Please design the bearing pin for a rover's swinging wheel arm. It is passed in from outside the body and held by an M6 bolt, tightened to 6 N m, that runs through it.

Datum is the floor of the inner socket, x = 0, where the bolt's thread begins. The socket is a 10 H7 bore from 0 to 4 mm. The outer bore, also 10 H7, runs from 57.5 to 62 mm and is open. A 12 mm washer lies under the bolt's head. Two acetal bushes, bore 10.05 mm and 12 mm long, turn on the pin with their centres at 10.25 and 51.25 mm.

At full bump each bush presses with up to 2.0 kN, in opposite directions. Water and grit get in, and the pin cannot be greased. Quantity: 800 a year.

Acetal running dry in the wet wants a smooth surface that does not rust, so the pin is stainless 303, turned and then ground to 9.96 mm. That slides into both bores and leaves 0.09 mm in the bushes.

It is 62.2 mm long, 0.2 mm proud of the outer bore. The washer therefore clamps the pin against the socket's floor and does not pull the walls together. Chamfers of 0.6 mm at both ends help it through.

The bore is 6.2 mm, close round the bolt, to keep the wall thick. The outer bush acts 6.25 mm from its wall: 12.5 N m over 82 mm³ is about 152 MPa. The bolt's 5 kN adds some 105 MPa of compression. Together this is 257 MPa, over the yield of annealed 303, which is sure to be only 190 MPa and is typically about 240. The bar must therefore be ordered cold drawn, with a yield of at least 350 MPa, and full bump must still be tested.

The part in build123d (millimetres):

```python
"""Pivot sleeve. Lies in the eye and the socket, on whose floor the bolt clamps it; the arm's bushes turn on it. The brief's x is z here, from the same floor."""

from build123d import *

STEEL = 1.5
PIVOT_D = 10
SLEEVE_LEAD_IN = 0.6
TUB_X = 155
CHEEK_X = 100
WELL_W = TUB_X - STEEL - CHEEK_X
PIVOT_EYE_L = 3
PIVOT_SEAT = 4
SLEEVE_D, SLEEVE_BORE, SLEEVE_L = PIVOT_D - 0.04, 6.2, PIVOT_SEAT + WELL_W + STEEL + PIVOT_EYE_L + 0.2  # just proud of the eye


def outline(points, radius=0, mode=Mode.ADD):
    """A polygon in the open sketch; a point's third number is the radius of that corner."""
    with BuildSketch(mode=Mode.PRIVATE) as shape:
        Polygon(*[p[:2] for p in points], align=None)
        for x, y, *own in points:
            if corner := (own[0] if own else radius):
                fillet(shape.vertices().sort_by_distance((x, y, 0))[0], corner)
    add(shape.sketch, mode=mode)


def turned(profile, mode=Mode.ADD):
    """Revolves (radius, z) points about z."""
    with BuildSketch(Plane.XZ) as section:
        outline(profile)
    return revolve(section.sketch, Axis.Z, mode=mode)


def ring(bore, outside, z0, z1, mode=Mode.ADD):
    turned([(bore / 2, z0), (outside / 2, z0), (outside / 2, z1), (bore / 2, z1)], mode)


def rims(part, *which):
    """The circular edges about z with these (diameter, z)."""
    return [e for e in part.edges().filter_by(GeomType.CIRCLE)
            if any(abs(2 * e.radius - d) < 0.01 and (e.arc_center - Vector(0, 0, z)).length < 0.01 for d, z in which)]


with BuildPart() as sleeve:
    ring(SLEEVE_BORE, SLEEVE_D, 0, SLEEVE_L)  # 10 e8
    chamfer(rims(sleeve, (SLEEVE_D, 0), (SLEEVE_D, SLEEVE_L)), SLEEVE_LEAD_IN)

result = sleeve.part
```
